The hood over a grinding wheel slides off forward for a wheel change, and this part carries it. It is fixed to a steel arm 10 mm thick with a 10.2 mm hole. From the arm's front face, a fixed rear plate reaches 27 mm forward, and the hood must stop just short of it. The hood is 62 mm deep and has a 12 mm bore along its whole depth, 94 mm to the side of the wheel's axis. An M6 thumb screw sits in it 33 mm from its rear rim. The hood weighs about 0.4 kg; if it turned about its bore it would swing onto the wheel. Vibration and dust are constant. Make 300 a year.

The weight hangs 94 mm to the side, about 0.4 N m, so strength is no issue. The part must stop the hood at the right depth and keep it from turning.

A 16 mm section, 28 mm long, rests on the arm and ends in a shoulder. The hood stops there, 1 mm in front of the fixed plate. From the shoulder an 11.95 mm section runs the hood's full 62 mm, so it slides easily and is guided over its whole bore.

Friction under a thumb screw alone might slip with vibration. I mill a keyway 6.2 mm wide and about 3 mm deep where the screw's tip lands. Its sides stop the hood from turning. Its closed ends hold the hood on even if the screw has worked a little loose.

Behind, 21 mm of M10 thread pass through the arm and take a nut with thread lock. Only the nut's grip keeps the part itself from turning in its round hole, and the hood with it. The part is turned from C45 bar, end by end, and blackened.

CAD program (build123d, mm):

```python
"""Guard rod."""

from build123d import *

UP = (0, 0, 1)
RIGHT = (1, 0, 0)
CUT = Mode.SUBTRACT
RUN = 0.05
HEAD_Y, NOSE_CAP_DRAW = (-61, 106), 1  # measured on the machine, where forward is -y; the rod's own z runs forward from the arm's front face
NOSE_Y = HEAD_Y[0] - NOSE_CAP_DRAW
BEARING_CAP_T = 7
GUARD_L = 62
GUARD_Y = -107
ROD_D = 12
THUMB_Z = 33
ROD_KEYWAY = (3, 6.2, 10)
GUARD_ARM_T = 10
GUARD_ARM_Y = NOSE_Y - BEARING_CAP_T
ROD_SHOULDER = GUARD_ARM_Y - GUARD_ARM_T - GUARD_Y
ROD_L = ROD_SHOULDER + GUARD_L
ROD_KEYWAY_Z = ROD_SHOULDER + THUMB_Z + 1


def outline(points):
    """A closed sketch through (u, v), or (u, v, corner radius)."""
    with BuildSketch() as sketch:
        with BuildLine():
            Polyline(*[point[:2] for point in points], close=True)
        make_face()
        for u, v, radius in (point for point in points if len(point) == 3):
            fillet(sketch.vertices().sort_by_distance((u, v, 0))[0], radius)
    return sketch.sketch


def lathe(points, edge=0.0, at=Location(), mode=Mode.ADD):
    """Revolves an anticlockwise (r, z) outline; edge chamfers its square outer corners."""
    profile = []
    for before, point, after in zip([points[-1], *points], points, [*points[1:], points[0]]):
        here = Vector(point[:2])
        a, b = here - Vector(before[:2]), Vector(after[:2]) - here
        square = a.normalized().cross(b.normalized()).Z > 0.99
        if edge and square and len(point) == 2 and point[0] and min(a.length, b.length) > 2 * edge:
            profile += [tuple(here - a.normalized() * edge)[:2], tuple(here + b.normalized() * edge)[:2]]
        else:
            profile.append(point)
    revolve(at * (Plane.XZ * outline(profile)), Axis.Z.located(at), mode=mode)


def steps(start, *lands, bore=0):
    """The outline of a stepped shaft from z = start; each land is (diameter, z of its end)."""
    points, z = [(bore / 2, start)], start
    for d, end in lands:
        points += [(d / 2, z), (d / 2, end)]
        z = end
    return [*points, (bore / 2, z)]


def slot(length, width, depth, at, mode=CUT):
    """A round-ended slot along the place's x axis, deep along its z axis."""
    with BuildSketch(Plane(at)) as sketch:
        SlotOverall(length, width)
    extrude(sketch.sketch, depth, mode=mode)


floor, width, length = ROD_KEYWAY
with BuildPart() as rod:
    lathe(steps(-GUARD_ARM_T - 11, (10, 0), (16, ROD_SHOULDER), (ROD_D - RUN, ROD_L)), 0.5)
    slot(length, width, ROD_D, Plane((floor, 0, ROD_KEYWAY_Z), x_dir=UP, z_dir=RIGHT).location)

result = rod.part
```
